- Keeps the inner rings of two ball bearings apart on a robot's wheel axle.
- The axle is 20 mm, ground. Its shoulder and its circlip leave 31 mm for both bearings and this piece.
- Each bearing is 12 mm wide; its inner ring is 27 mm across at the face, with a seal just outside.
- A separate ring of 37 mm bore spaces the outer rings and stands still while this piece turns.
- Side load from the tyre: 113 N.
- Sealed, dry space; 400 a year.

The length follows from the stack: 31 − 2 × 12 = 7 mm. It has to match the outer ring's spacer, or the bearings would be loaded against each other, so both are turned to the same length.

I make the outside 26 mm, inside the inner ring's 27 mm, so the piece cannot rub on a seal. The bore is 20.2 mm and slides over the ground journal without marking it. With 0.3 mm edge breaks the end faces keep about 167 mm², and 113 N on that is under 1 MPa. Strength therefore decides nothing, and free-cutting steel turned from bar gives clean, square faces. It is blackened against rust.

The model, in build123d:

```python
"""Bearing spacer."""

from build123d import *

BEARING_D = 20
BEARING_W = 12
BEARING_X = (169, 188)
COLLAR_D = 26


def turned(profile, mode=Mode.ADD):
    """Revolves an outline of (diameter, z) about z."""
    revolve(Face(Wire.make_polygon([(d / 2, 0, z) for d, z in profile])), Axis.Z, mode=mode)


def ring_profile(bore, d, length, edge):
    return [(bore + 2 * edge, 0), (d - 2 * edge, 0), (d, edge), (d, length - edge), (d - 2 * edge, length), (bore + 2 * edge, length), (bore, length - edge), (bore, edge)]


SPACER_RING = (BEARING_D + 0.2, COLLAR_D, BEARING_X[1] - BEARING_X[0] - BEARING_W, 0.3)

with BuildPart() as spacer:
    turned(ring_profile(*SPACER_RING))

result = spacer.part
```
